A robot's wrist joint is closed by a cap, and wiping fluid must not get in at the seam. This part seals it.

- The seam is a plane, tilted 22° from square to the barrel's axis.
- Housing: Ø78 outside, Ø71 inside. Cap wall: Ø78 outside, Ø73 inside, with a bead on its rim that reaches Ø80.4.
- The two faces stand 1.35 mm apart once the cap's three screws are tight.
- The screws' lugs reach out to radius 36.7 from the axis, and must stay free.
- It should stay in place on the housing while the cap is off.
- Light screws through a plastic cap: it must close without much force.
- Ethanol wipes, room temperature.
- 150 a year.

A tilted cut through a round barrel is an ellipse, 78 wide and 78 / cos 22° = 84.1 long. The gasket is therefore an elliptical ring, cut flat.

Closed-cell foam takes up the gap with little force and does not soak up fluid. Sheet 2 mm thick is pressed to 1.35, about a third, which also evens out the two faces. A self-adhesive back holds it to the housing when the cap comes off. Laser cutting needs no tool for 150 rings a year.

Seen along the barrel's axis, the outer edge is at radius 39.4. It stands 0.4 past the housing and stays under the cap's bead. The inner edge is at 37, which clears the lugs by 0.3; at the ends of the long axis the opening has 0.4 more. About 2 mm of foam is left bearing on the housing's rim.

The model, in build123d:

```python
"""Small gasket."""

import math
from types import SimpleNamespace as Sizes
from build123d import *

SMALL_SOCKET = Sizes(name="Small", band_d=78.6, lip=74, bore=65, band=10, gap=0.7, screw=(3, 10), screw_z=4.6, count=6, dowel=10, dowel_z=5.5)
SMALL = Sizes(
    name="Small", socket=SMALL_SOCKET, d=78, wall=3.5, mouth=71, ring=(30, 36.5), seam_angle=22,
    lug_r=32.7, lug_d=8, cap_screw=(2.5, 8), cap_round=7,
    seat=18, gear_d=70, gear_t=7, gear_pcd=64, gear_count=8, gear_screw=(3, 16), gear_body=54, gear_depth=26,
    out_d=45, out_pcd=34, out_screw=(3, 8), web=4.5, pocket=42,
    in_bore=14, in_shaft=18, in_d=27, in_end=32.5, in_pcd=18, in_screw=(2, 6), in_web=3,
    casing_t=3, casing_d=58, casing_rear=55, wall_at=73.5, brake_at=82,
    motor_d=50, stack=14, stack_at=53.5, winding=4, rim=1.6, gap_d=35, rotor_bore=26,
    hub_d=31, bearing=(25, 37, 7), spacer_d=28, wave=(31, 0.4), flats=24, shaft_end=97.5,
    brake=(54, 10), brake_ear=2, standoff_pcd=44, standoff=20, lead_r=21.7, lead_d=4, lead_way=32.5, plug_r=21.7, wire=1.4,
    tube=(13, 1.5), tail_bearing=(15.875, 22.225, 4), tail_at=78, collar=17.6, tube_screw=(3, 4), tube_screw_angle=112.5,  # the bearing is 5/8 x 7/8 inch
    hub_wall=5, motor_ring=(22, 28), output_ring=20, board_d=68, board_hole=13, board_notch=26, cable=3.5,
    bridge_lift=5, bridge_t=2.5, bridge_eye=(9.5, 16.5),
    rated=7.8, peak=28,
)
GASKET_T = 2
j = SMALL

stretch = 1 / math.cos(math.radians(j.seam_angle))
outer, inner = j.d / 2 + 0.4, j.lug_r + j.lug_d / 2 + 0.3
with BuildPart() as ring:
    with BuildSketch():
        Ellipse(outer * stretch, outer)
        Ellipse(inner * stretch + 0.4, inner, mode=Mode.SUBTRACT)
    extrude(amount=GASKET_T)

result = ring.part
```
